Please design the hollow shaft of the elbow motor. It turns at up to 3,030 rpm, and its brake slips at 2.7 N m at worst. Positions run from the gear end, z = 0.

- Gear input: a Ø30 hub over the first 4 mm, with four M3 screws on Ø25.
- Rubber lip seal on Ø30, z 24.5 to 28.5.
- Ball bearings 30 × 42 × 7 from z 29 and 25 × 37 × 7 from z 59; inner rings 1.9 mm thick.
- Magnet rotor, bore 38, z 38 to 58, bonded.
- Brake hub, a spacer bonded on Ø25 behind the rear bearing, z 66 to 73.9; the brake stack bears on it.
- Brake stack on Ø25, z 73.9 to 79.5, with two washers keyed by 3.7 mm tabs; behind it a nut M25 × 0.75, 3 thick.
- Encoder ring, bore 23.5, z 83.8 to 88.8, locked by a set screw.

An Ø18 cable tube runs through the middle; it turns with the forearm, at up to 30 rpm, and may stray 0.2 mm. Yearly need: 6,000.

Strength isn't the problem: 2.7 N m gives about 2 MPa at the thread's root. True running and a hard seal track decide the shaft. I turn it from 42CrMo4, harden it by induction under the lip seal and grind the seats.

The bore is Ø19, which leaves 0.5 mm all round the cable tube. The diameters step up from both ends to a Ø41 collar, so seal, bearings and rotor each go on from their own side. The bearing shoulders are as high as the inner rings, 1.9 mm, and stay clear of the shields.

One keyway, 4 wide and 1.1 deep, runs from the brake out through the end. It takes the washers' tabs and leaves 1.9 mm of wall. On the encoder's smaller seat it becomes a shallow flat for the set screw. That seat ends at a toleranced shoulder, which fixes the ring's height.

The M3 holes in the gear end are 5.2 deep, in a wall 5.5 mm thick.

The part in CadQuery (millimetres):

```python
"""Medium motor shaft, for the elbow. Its gear end lies at z = -51.5 here: add 51.5 to get the brief's positions."""

import cadquery as cq

PLAY = 0.02  # off the radius of a pilot
PRESS = 0.005
LEAD = 0.4  # lead-in chamfer
BEARING_WIDTH, RING_WALL = 7, 1.9  # thin section ball bearings
SEAL_WIDTH = 4
BRIM = 3
CAM_WEB = 4
PLATE = 7.5  # rear plate
STAR_Z = 3.2
STAR = 2
LINING = 0.5
WASHER = 0.8
HUB_TOP = STAR_Z - LINING - WASHER
BOARD_Z, READER, READ_GAP, ENCODER = 20, 2.5, 0.7, 5
MOTOR_RING_Z = BOARD_Z - READER - READ_GAP - ENCODER
KEYWAY = 4
KEYWAY_DEPTH = 1.1
TUBE_ROOM = 0.5  # all round the cable tube, which stands free in the motor shaft and runs 0.2 off its axis at most

# the output end
end_journal, ring_seat, tube = 25, 23.5, 18

# the medium module's sizes
spline_z, spline_width, roller_width = -62, 10, 20
journal, cam_pcd, cam_screw = 30, 25, (3, 8)
rotor_d, stack, winding = 38, 20, 5.5

# the stations along its axis that follow from them
seat = spline_z + spline_width + 1 + roller_width + BRIM  # the reducer's seat
shaft_z = spline_z + 6.5 + CAM_WEB
bearing_z = seat + 1.5 + SEAL_WIDTH
stack_z = bearing_z + BEARING_WIDTH + 2
rear_z = stack_z + stack + 1
top = rear_z + winding + PLATE

cam_thread = cam_screw[1] - CAM_WEB + 1.2

# From the run-out of the brake nut's thread to the shoulder that the encoder ring stops on.
run_out, ring_z = top + STAR_Z + STAR + 0.2, top + MOTOR_RING_Z

front, rear = journal / 2 + PRESS, end_journal / 2 + PRESS
bore, rotor = tube / 2 + TUBE_ROOM, rotor_d / 2 - PLAY
ring = ring_seat / 2 - PLAY
shoulder, end = bearing_z + BEARING_WIDTH, ring_z + ENCODER

shaft_profile = [
    (bore, shaft_z),
    (front - LEAD, shaft_z), (front, shaft_z + LEAD),
    (front, shoulder), (front + RING_WALL, shoulder), (front + RING_WALL, shoulder + 0.7),
    (rotor + 1.5, shoulder + 0.7), (rotor + 1.5, stack_z), (rotor, stack_z),
    (rotor, rear_z - 1.3), (rotor - 0.3, rear_z - 1),
    (rear + RING_WALL, rear_z - 1), (rear + RING_WALL, rear_z), (rear, rear_z),
    (rear, run_out - 0.6), (end_journal / 2, run_out),
    (end_journal / 2, ring_z - 0.3), (end_journal / 2 - 0.3, ring_z),
    (ring, ring_z),
    (ring, end - 0.3), (ring - 0.3, end),
    (bore, end),
]

shaft = cq.Workplane("XZ").polyline(shaft_profile).close().revolve(360, (0, 0, 0), (0, 1, 0))

cam_holes = (
    cq.Workplane("XY", origin=(0, 0, shaft_z))
    .polarArray(cam_pcd / 2, 0, 360, 4)
    .circle(cam_screw[0] / 2)
    .extrude(cam_thread)
)

# for the friction washers' tabs and the encoder's set screw
keyway = (
    cq.Workplane("YZ", origin=(KEYWAY_DEPTH - end_journal / 2, 0, 0))
    .center(0, top + BOARD_Z)
    .slot2D(2 * (BOARD_Z - HUB_TOP + 0.5) + KEYWAY, KEYWAY, 90)
    .extrude(-2 * KEYWAY_DEPTH)
)

result = shaft.cut(cam_holes).cut(keyway)
```
